A submarine's tow rod, 70 mm across and of aluminium, stands square on a 20 mm aluminium bow plate, and two gussets a year have to brace it. Measured from the plate's face, the tow eye pulls at 348 mm, with 8.8 kN sideways or 17.7 kN straight ahead. The space above the rod belongs to a recovery float and its line, and a pocket in the foam leaves room 130 mm forward of the face, 125 mm to each side of the rod's axis and 125 mm below it, all in sea water.

Unbraced, the rod would see 8,800 × 348 / 33,700 = 91 MPa where it is welded to the plate, and welding softens the rod's alloy just there. A gusset on each side shifts the rod's worst section forward.

Each is a laser-cut piece of 12 mm 5052, which welds well to both neighbours. It runs 128 mm along the rod and 120 mm out along the plate. At its tip the rod's lever is down to 220 mm and its stress to 57 MPa. The gusset's own weld softens the rod there too, to a yield of about 105 MPa, so the gain lies in the shorter lever alone: a margin of 1.8 in place of 1.15.

Set 45 degrees below the horizontal, one to each side, the pair braces the rod sideways and leaves the space above it free. Their outer corners then reach about 114 mm sideways and down, inside the pocket. The sloping edge ends in 12 mm toes, so the welds don't run out on a feather edge.

The model, in build123d:

```python
"""Tow gusset."""

from build123d import *

GUSSET = (128, 120, 12)


def drill(*groups):
    """Cuts the holes out of the part that is being built."""
    for holes in groups:
        r = holes.d / 2
        wall = [(holes.sink / 2 + 1.5, 1.5), (r, r - holes.sink / 2)] if holes.sink else [(r, 1.5)]
        if holes.tap:
            wall = [(holes.tap / 2, 1.5), (holes.tap / 2, -holes.thread), (r, -holes.thread)]
        cutter = Solid.revolve(outline([(0, 1.5), *wall, (r, -holes.depth), (0, -holes.depth)], Plane.XZ), 360, Axis.Z)
        with Locations(*holes.places):
            add(cutter, mode=Mode.SUBTRACT)


def outline(points, plane=Plane.XY):
    return Face(Wire.make_polygon([plane.from_local_coords(p) for p in points]))


def gusset_outline():
    """Its x runs along the tow rod."""
    length, height, toe = GUSSET
    with BuildSketch() as gusset:
        Polygon((0, 0), (length, 0), (length, toe), (toe, height), (0, height), align=None)
    return gusset.sketch


sketch = gusset_outline()
thickness = GUSSET[2]
holes = ()

with BuildPart() as part:
    extrude(sketch, thickness)
    drill(*holes)

result = part.part
```
